- Carries one corner of a welding cell's base frame and ties it to a concrete floor.
- The frame's corner, a 140 mm wide side rail meeting a 140 mm wide cross rail, is welded on top.
- Room outside the side rail: 130 mm at the front corners, 200 mm at the rear. One part should serve all four.
- Leads up to 10 mm thick pass under the frame between the feet.
- M12 floor anchors, drilled and tightened with the frame in place.
- Load: 5 kN down, and 0.7 kN sideways when the cell's beam hits its end stop at full speed.
- Wet cleaning of the floor is possible.
- 80 a year.

A flat plate does this job: 400 x 130 x 20 mm, laser-cut from S235, welded under the frame and painted with it.

The 20 mm thickness lifts the frame enough for 10 mm leads to pass, with as much again to spare. The 130 mm width fits under the 140 mm cross rail and leaves a ledge for the weld.

The length lets one part serve both ends. At the front it stands 110 mm outside the rail, and at the rear 170 mm, with the rest under the frame. Pressure on the floor is 5,000/(400 x 130) = 0.1 MPa, which any concrete takes.

Two 14.5 mm holes for M12 anchors sit at the outer end, in diagonally opposite corners of a 36 x 70 mm rectangle, √(36² + 70²) = 79 mm apart. M12 anchors need some 50 to 75 mm between them, depending on the make. With a hole in all four corners, neighbours would be only 36 mm apart, and there the concrete can crack and let go. Each anchor then takes 0.7/2 = 0.35 kN sideways, which is little for an M12. Even at the front, the nearest hole's centre is 52 mm from the rail, so a drill and a socket get in. The corners are rounded to 3 mm.

The part in CadQuery (millimetres):

```python
"""Foot plate."""

import cadquery as cq

PAD_T = 20
FOOT_PLATE = (400, 130)

result = (
    cq.Workplane("XY")
    .rect(*FOOT_PLATE)
    .extrude(PAD_T)
    .edges("|Z")
    .fillet(3)
)

# two M12 floor anchors, in opposite corners, 79 apart
anchors = (
    cq.Workplane("XY", origin=(FOOT_PLATE[0] / 2 - 40, 0, 0))
    .pushPoints([(-36 / 2, -70 / 2), (36 / 2, 70 / 2)])
    .circle(14.5 / 2)
    .extrude(PAD_T)
)
result = result.cut(anchors)
```
